At each station of an assembly line a fork takes hold of the engine pallet. The pallet needs something for it to hold. Heights count from the pallet's top.

- Fork: 8 mm thick, with a 22 mm wide slot. It comes in level from the pallet's right, its middle 73 mm up.
- It pulls or pushes with up to 300 N and must not slip off upward.
- Fixing: two M6 threads in the pallet, 22 mm in front of the peg's axis and 22 mm behind it.
- Seen or felt from above, the peg must show which side is the pallet's right.
- Up to 110 mm of height is free.
- 40 a year, handled daily among oily engines.

The fork asks for a neck with a head above it, which is a lathe's work. The peg is turned from C45 bar.

The neck is 20 mm in diameter and runs from 68 to 78 mm, so the fork has 1 mm above and below it and 1 mm at each side. The 30 mm head above is wider than the slot and keeps the fork from slipping off. A second, shallow groove runs round the stem from 42 to 46 mm.

The top is milled on a 30 degree slant that rises to the right, from about 82 to 98 mm. Eye or hand can read it. Left sharp, the rim of the slant would be a 60 degree edge at its high side, and could cut the hand that feels for it. It is therefore rounded to 1 mm all round. The two screws would also take the peg half a turn round, and it would then show the wrong side. The fitter therefore turns the high side to the pallet's right, and the assembly drawing must say so.

At the foot a flange, 56 mm across and 8 mm thick, takes the two M6 screws. The fork's 300 N at 73 mm tips it with 22 N m. At worst it tips in line with the screws, over the flange's edge. The farther screw, 50 mm from that edge, then takes about 430 N, little for an M6.

The part in build123d (millimetres):

```python
"""Locating peg."""

import math
from build123d import *

UP = (0, 0, 1)
CUT = Mode.SUBTRACT
CLEAR = {3: 3.4, 4: 4.5, 5: 5.5, 6: 6.6, 8: 9, 10: 11, 12: 13.5}  # ISO 273 medium
PEG_SCREWS = [(0, -22), (0, 22)]
PEG = [(0, 0), (28, 0), (28, 8), (15, 8), (15, 42), (12, 42), (12, 46), (15, 46), (15, 68), (10, 68), (10, 78), (15, 78), (15, 100), (0, 100)]
PEG_CAP_Z, PEG_SLANT = 90, 30  # its cap is cut on a slant, rising toward the right; the high side is fitted to the pallet's right


def facing(point, way):
    """A place at the point whose z axis looks along the way."""
    return Plane(point, z_dir=way).location


def outline(corners):
    """A face through corners (u, v) or (u, v, radius)."""
    face = Face(Wire.make_polygon([(c[0], c[1], 0) for c in corners]))
    for u, v, radius in (c for c in corners if len(c) == 3):
        face = face.fillet_2d(radius, [min(face.vertices(), key=lambda p: math.hypot(p.X - u, p.Y - v))])
    return face


def boss(d, points, way, length, mode=Mode.ADD):
    with Locations(*[facing(p, way) for p in points]):
        Cylinder(d / 2, length, align=(Align.CENTER, Align.CENTER, Align.MIN), mode=mode)


def holes(d, points, way, depth):
    boss(d, points, way, depth, CUT)


def level(points, z, about=(0, 0)):
    return [(about[0] + p[0], about[1] + p[1], z) for p in points]


def turned(section):
    with BuildPart() as piece:
        with BuildSketch(Plane.XZ):
            add(outline(section))
        revolve(axis=Axis.Z)
    return piece.part


with BuildPart() as peg:
    add(turned(PEG))
    split(bisect_by=Plane.XY.offset(PEG_CAP_Z).rotated((0, -PEG_SLANT, 0)), keep=Keep.BOTTOM)
    fillet(peg.faces().filter_by(GeomType.PLANE).sort_by(Axis.Z)[-1].edges(), 1)  # a hand feels for the slant's rim
    holes(CLEAR[6], level(PEG_SCREWS, 0), UP, PEG[2][1])

result = peg.part
```
